Between an encoder's base plate and main board, one part must keep dust off the code disc, carry the board and aim the light source. z is from the plate's top; positions are radius, angle; mm.

- Plate: 45.8 across, in a 46 recess; M2 threads at 19.8, 20° and 200°; 2.0 holes, 3 deep, at 20.3, 145° and 345°. The heads of its own screws, 5 across and 2.1 high, stand on it at 19, 0° and 180°.
- Main board: 45 across, 1 thick, underside at z 10.6, with holes at the same places, and two of 3.5 for a driver at 19.1, 226° and 321°; M2×14 screws.
- Disc: 33 across, z 2.8 to 3.8, turning.
- Emitter: can 4.7 across, flange 5.4×0.3 with its underside at z 9.7; it shines down at 14.5, 270°.
- Detector board: radii 9.5 to 21.5, 212° to 336°, up to z 1.5. The main board's socket, 6.8 across the radius and 3 along it, hangs over it at 18.8, 294°, down to z 6.2.
- A hex key must reach and swing a hub screw at z 6.2, 90°.
- 100 °C; 20,000 a year.

One moulding in PBT with 30% glass does all three jobs, with its key notch and the board's driver holes taped over after setting, and stays stiff at 100 °C.

The wall is 45.8 mm outside and 1.2 mm thick at the top. It thins toward the foot with 1° of draft, and clears the detector board and the plate's screw heads there by about 0.3 mm. Two 5 mm posts with 2.2 mm bores carry the main board at z 10.6, and the long screws clamp board, ring and plate together. Two 1.9 mm pegs run into the plate below and the board above. They fix the angle, so the emitter stands over the detector.

The emitter's holder is a 7 mm tube on an arm 6 mm wide and 1.4 mm thick that reaches in over the disc. Its bore is 4.8 mm at the top, so the can drops in and its flange rests on the rim. The tube ends 1.9 mm above the disc. The arm passes the socket with about 1 mm to spare. At 90° the wall has a notch 8 mm wide from z 4.2 upward for the key. Left open, it would be a gap of 8 by 6.4 mm just above the disc, and dust would get in there and through the board's two driver holes. So once the hub and the detector are set, polyimide tape closes all three: a strip 16 wide and 12 mm high, up the wall and 2 mm onto the board, pressed into the step where the board's edge lies 0.4 mm inside the wall's face, and a 6 mm spot on each hole. Whoever sets the encoder again must peel the tape off and stick on new.

The model, in FreeCAD:

```python
"""Dust ring. Carries the main board on two posts, and the emitter in a holder that reaches over the disc. Two pegs clock it to the base and the board.

z is 56.5 more here than in the brief: the plate's top is at BASE_TOP."""

import math
import FreeCAD as App
import Part
from FreeCAD import Vector

SHIELD_END = 53.5
CORE_DRAFT = 3
BASE_PILOT_D = 46
BASE_T = 3
BASE_D = BASE_PILOT_D - 0.2
BASE_TOP = SHIELD_END + BASE_T
TRACK_R = 14.5
TRACK_ANGLE = 270
SET_SCREW_Z = 62.7
DUST_WALL, DUST_POST_D, DUST_POST_R, DUST_POST_ANGLES, DUST_DRAFT = 1.2, 5, 19.8, (20, 200), 1
DUST_PEG_HOLE, DUST_PEG_BOSS, DUST_PEG_R, DUST_PEG_ANGLES = 2, 3.6, 20.3, (145, 345)
EMITTER_Z = 66.5
EMITTER_D = 4.7
EMITTER_FLANGE_T = 0.3
HOLDER_D = 7
HOLDER_L = 4
HOLDER_T = 1.4
KEY_NOTCH_W, KEY_NOTCH_Z = 8, SET_SCREW_Z - 2
BOARD_Z = 67.1
BOARD_T = 1
M2_HOLE = 2.2


def polar(r, angle):
    return Vector(r * math.cos(math.radians(angle)), r * math.sin(math.radians(angle)), 0)


def lean(length, angle):
    return length * math.tan(math.radians(angle))


def turned(points):
    """A solid of revolution about z, from its (radius, z) corners."""
    corners = [Vector(r, 0, z) for r, z in points]
    profile = Part.Face(Part.makePolygon(corners + corners[:1]))
    return profile.revolve(Vector(0, 0, 0), Vector(0, 0, 1), 360)


DUST_POSTS = [polar(DUST_POST_R, a) for a in DUST_POST_ANGLES]
DUST_PEGS = [polar(DUST_PEG_R, a) for a in DUST_PEG_ANGLES]
TRACK = polar(TRACK_R, TRACK_ANGLE)
DUST_SPLIT = EMITTER_Z - EMITTER_FLANGE_T


def key_notch():
    """Lets a hex key reach the hub's screw, and swing it, while the encoder is live. Tape closes it afterwards."""
    wires = []
    for z in (KEY_NOTCH_Z, BOARD_Z):
        grow = lean(z - KEY_NOTCH_Z, CORE_DRAFT)
        x, y, mid = KEY_NOTCH_W / 2 + grow, 5 / 2 + grow, BASE_D / 2 - 1
        wires.append(Part.makePolygon([Vector(-x, mid - y, z), Vector(x, mid - y, z), Vector(x, mid + y, z),
                                       Vector(-x, mid + y, z), Vector(-x, mid - y, z)]))
    return Part.makeLoft(wires, True, True)


outer, fall = BASE_D / 2, lean(DUST_SPLIT - BASE_TOP, DUST_DRAFT)
peg, boss, way, top = DUST_PEG_HOLE / 2 - 0.05, DUST_PEG_BOSS / 2, EMITTER_D / 2 + 0.05, BOARD_Z + BOARD_T

part = turned([(outer - DUST_WALL + fall, BASE_TOP), (outer - fall, BASE_TOP), (outer, DUST_SPLIT), (outer, BOARD_Z),
               (outer - DUST_WALL, BOARD_Z), (outer - DUST_WALL, DUST_SPLIT)])

post = turned([(0, BASE_TOP), (DUST_POST_D / 2 - fall, BASE_TOP), (DUST_POST_D / 2, DUST_SPLIT), (DUST_POST_D / 2, BOARD_Z), (0, BOARD_Z)])
post_hole = turned([(0, BASE_TOP), (M2_HOLE / 2 + fall, BASE_TOP), (M2_HOLE / 2, DUST_SPLIT), (M2_HOLE / 2, BOARD_Z), (0, BOARD_Z)])
part = part.multiFuse([post.translated(p) for p in DUST_POSTS])
part = part.cut([post_hole.translated(p) for p in DUST_POSTS])

dust_peg = turned([(0, BASE_TOP - 2.4), (peg - 0.3, BASE_TOP - 2.4), (peg, BASE_TOP - 2), (peg, BASE_TOP), (boss - fall, BASE_TOP), (boss, DUST_SPLIT),
                   (boss, BOARD_Z), (peg, BOARD_Z), (peg, top), (peg - 0.3, top + 0.4), (0, top + 0.4)])
part = part.multiFuse([dust_peg.translated(p) for p in DUST_PEGS])

arm = Part.makeBox(outer - DUST_WALL / 2 - TRACK_R, HOLDER_D - 1, HOLDER_T,
                   Vector(TRACK_R, -(HOLDER_D - 1) / 2, DUST_SPLIT - HOLDER_T))
arm.rotate(Vector(0, 0, 0), Vector(0, 0, 1), TRACK_ANGLE)
holder = Part.makeCone(HOLDER_D / 2 - lean(HOLDER_L, 1), HOLDER_D / 2, HOLDER_L,
                       TRACK + Vector(0, 0, DUST_SPLIT - HOLDER_L))
part = part.multiFuse([arm, holder]).removeSplitter()

emitter_way = turned([(0, BASE_TOP), (way + fall, BASE_TOP), (way, DUST_SPLIT), (0, DUST_SPLIT)])
part = part.cut(emitter_way.translated(TRACK))
part = part.cut(key_notch())

result = part.removeSplitter()
Part.show(result)
```
